Dried glue and dust on a guide rod would jam the rollers of a carriage. A part on each end of the carriage has to push dirt off first. Datums: the rail's middle and its pulley centre line.

- Rail: 44 mm wide, top at 21 mm, with a channel for the belt, 28 mm wide and 15 mm deep, along the middle of its top. Its two 6 mm rods lie at 21 mm to each side, 8 mm up, and stand 2 mm out of the flanks.
- Carriage end: 90 mm wide, top at 35 mm, with M3 threads 32 mm to each side, 29 mm up.
- The rollers behind it are 8 mm high, centred 8 mm up.
- A belt-tension screw with a 3 mm hexagon socket sits in the middle, 22 mm up, and must stay adjustable.
- At the end of travel two rubber buffers strike this part, 18 mm to each side and 27 mm up.
- It must not scratch the rods or add noticeable drag.
- 1200 a year.

Acetal is softer than the hardened rods and slides well on them if the two ever touch. A flat 3 mm plate cut by laser is enough, since all the work is done by its outline.

The plate is 90 mm wide and reaches from 2 to 34.5 mm up, so its legs cover the rollers. Its opening clears the rail by 1 mm on the flanks and top. Round each rod the edge follows a 6.6 mm circle, which leaves 0.3 mm: close enough to push off lumps of glue, without steady drag. Dust and films of glue thinner than 0.3 mm still pass to the rollers: the wiper alone does not keep them off, so the rods must also be wiped by hand at the end of each shift.

A 4.5 mm hole in the middle breaks into the opening and forms a notch. A 3 mm key passes through it to the tension screw while the wiper stays on.

Two 3.4 mm holes take the M3 screws. The buffers strike the solid upper strip, which the carriage backs.

CAD program (build123d, mm):

```python
"""Wiper. Its lips are set 0.3 off the rods; a key passes its notch to the belt's draw screw."""

from build123d import *

CLEAR = {3: 3.4, 4: 4.5, 5: 5.5, 6: 6.6, 16: 17}  # ISO 273
PROFILE_W = 44
PROFILE_TOP = 21
ROD_D = 6
ROD_Y = 21
ROD_Z = 8
CARRIAGE_W = 90
CARRIAGE_TOP = 35
DRAW_Z = 22
WIPER_T, WIPER_LOW, WIPER_SCREWS = 3, 2, [(-32, 29), (32, 29)]
UNDER = (Align.CENTER, Align.CENTER, Align.MAX)


def corners(box, inset=0):
    x0, y0, x1, y1 = box
    return [(x0 + inset, y0 + inset), (x1 - inset, y0 + inset), (x1 - inset, y1 - inset), (x0 + inset, y1 - inset)]


def outline(points, r=0, plane=Plane.XY):
    """A polygon with rounded corners."""
    if sum(a[0] * b[1] - a[1] * b[0] for a, b in zip(points, points[1:] + points[:1])) < 0:
        points = points[::-1]
    with BuildSketch(plane) as sketch:
        Polygon(*points, align=None)
        if r:
            fillet(sketch.vertices(), r)
    return sketch.sketch


def holes(plane, points, d, depth):
    """Holes from a plane, against its normal."""
    with Locations(*[plane.location * Pos(*p) for p in points]):
        Cylinder(d / 2, depth, align=UNDER, mode=Mode.SUBTRACT)


def block(x0, x1, y0, y1, z0, z1, r=0, mode=Mode.ADD):
    extrude(outline(corners((x0, y0, x1, y1)), r, Plane.XY.offset(z0)), z1 - z0, mode=mode)


CUT = Mode.SUBTRACT

side, top = PROFILE_W / 2 + 1, PROFILE_TOP + 1
with BuildPart() as wiper:
    block(-CARRIAGE_W / 2, CARRIAGE_W / 2, WIPER_LOW, CARRIAGE_TOP - 0.5, 0, WIPER_T, 1)
    block(-side, side, WIPER_LOW, top, 0, WIPER_T, mode=CUT)
    holes(Plane.XY.offset(WIPER_T), [(-ROD_Y, ROD_Z), (ROD_Y, ROD_Z)], ROD_D + 0.6, WIPER_T)
    holes(Plane.XY.offset(WIPER_T), WIPER_SCREWS, CLEAR[3], WIPER_T)
    holes(Plane.XY.offset(WIPER_T), [(0, DRAW_Z)], CLEAR[4], WIPER_T)

result = wiper.part
```
